Please design the starboard side of an open-frame underwater vehicle of 14 kg. It joins deck and bottom, carries one lifting thruster, and is what the vehicle stands on. Take x forward from the middle and z up from the ground.

The bottom's edge, 12 mm thick, is centred on z 10, with M5 threads at x ±75 and ±165. Two deck edges, also 12 mm, are centred on z 206, with M5 threads at x ±80 and ±190. The thruster's pad has four M3 threads on a 19 mm square about x 0, z 189; its axis is 50 mm inboard and it pushes 45 N up or down.

Two level thrusters blow out through this side at 45°. Their 76 mm jets cross it at x ±103, z 150. The float ends at x ±225 and must touch a wall before this part does. It scrapes concrete in fresh and sea water. 50 a year.

The part needs toughness and little weight in water more than strength. HDPE sheet, 10 mm thick, takes scrapes, doesn't corrode and is slightly lighter than water. The outline and all holes are routed from one face.

It runs to x ±222, 3 mm inside the float's ends. The lower corners slope from x ±190 at the ground to ±222 at z 55, so the vehicle rides over edges.

Four windows lighten it. The upper pair, z 104 to 188 and 168 mm long, passes the jets, which reach from z 112 to 188 and spread to 107 mm along x at 45°. The post between them is 56 mm wide. With two 3.4 mm holes across it, the thrust, 55 mm from the middle of the sheet, gives 45 × 55 / (49 × 10² / 6) = 3.0 MPa, about a tenth of what HDPE bears.

The M5 holes are 5.5 mm. Strips of 27 mm above and 34 mm below the windows leave room for large washers, which spread the screws' load on soft plastic.

CAD program (build123d, mm):

```python
"""Starboard panel, drawn flat: x forward, y up from the ground, z outboard from the inner face."""

from functools import cache
from build123d import *

SIDES = (1, -1)
CORNERS = [(1, 1), (1, -1), (-1, 1), (-1, -1)]
CLEARANCE = {2.5: 2.9, 3: 3.4, 4: 4.5, 5: 5.5}  # ISO 273, medium
FLOAT_Z = 212
WELL_Y = 119
SIDE_T = 10
PANEL_T = 12
PAD_R = 50  # from a thruster's axis to its pad
SIDE_TOP, SIDE_END, SKID_END, SKID_RISE, SIDE_R = 215, 222, 190, 55, 16
WINDOW_X, WINDOW_R = (28, 196), 14
WINDOW_ROWS = [(34, 86), (104, 188)]
DECK_Z = FLOAT_Z - PANEL_T / 2
DECK_SCREWS_X = (80, 190)
BOTTOM_Z = 10
BOTTOM_SCREWS_X = (-165, -75, 75, 165)
HEAVE_Z = 185
PAD_HOLES = 19
PAD_Z = -4
BELOW = (Align.CENTER, Align.CENTER, Align.MAX)


def drill(d, depth):
    Cylinder(d / 2, depth, align=BELOW, mode=Mode.SUBTRACT)


def square(length, width=None):
    return [(sx * length / 2, sy * (width or length) / 2) for sx, sy in CORNERS]


HEAVE_THRUSTERS = [Plane((0, sy * WELL_Y, HEAVE_Z), x_dir=(0, sy, 0), z_dir=(0, 0, -1)).location for sy in SIDES]
PAD_POINTS = [(PAD_R, y, PAD_Z + z) for y, z in square(PAD_HOLES)]


def spot(place, *point):
    """Where a point of a placed piece lies in the vehicle."""
    return (place * Pos(*point)).position


def pad_holes(thruster):
    return [spot(thruster, *p) for p in PAD_POINTS]


SIDE_SCREWS = [(sx * x, DECK_Z) for sx in SIDES for x in DECK_SCREWS_X] + [(x, BOTTOM_Z) for x in BOTTOM_SCREWS_X]
SIDE_PAD_HOLES = [(p.X, p.Z) for p in pad_holes(HEAVE_THRUSTERS[0])]
SIDE_HOLES = {CLEARANCE[3]: SIDE_PAD_HOLES, CLEARANCE[5]: SIDE_SCREWS}


def side_plan(ear=(), windows_end=-WINDOW_X[1]):
    with BuildSketch() as plan:
        Polygon((-SKID_END, 0), (SKID_END, 0), (SIDE_END, SKID_RISE), (SIDE_END, SIDE_TOP), (-SIDE_END, SIDE_TOP), *ear, (-SIDE_END, SKID_RISE), align=None)
        fillet(plan.vertices(), SIDE_R)
        for low, high in WINDOW_ROWS:
            for aft, fore in (WINDOW_X, (windows_end, -WINDOW_X[0])):
                with Locations((aft, low)):
                    RectangleRounded(fore - aft, high - low, WINDOW_R, align=Align.MIN, mode=Mode.SUBTRACT)
    return plan.sketch


def side_panel(plan, holes):
    with BuildPart() as part:
        extrude(plan, SIDE_T)
        for d, points in holes.items():
            with Locations([(*p, SIDE_T) for p in points]):
                drill(d, SIDE_T)
    return part.part


@cache
def make_starboard_panel():
    return side_panel(side_plan(), SIDE_HOLES)


result = make_starboard_panel()
```
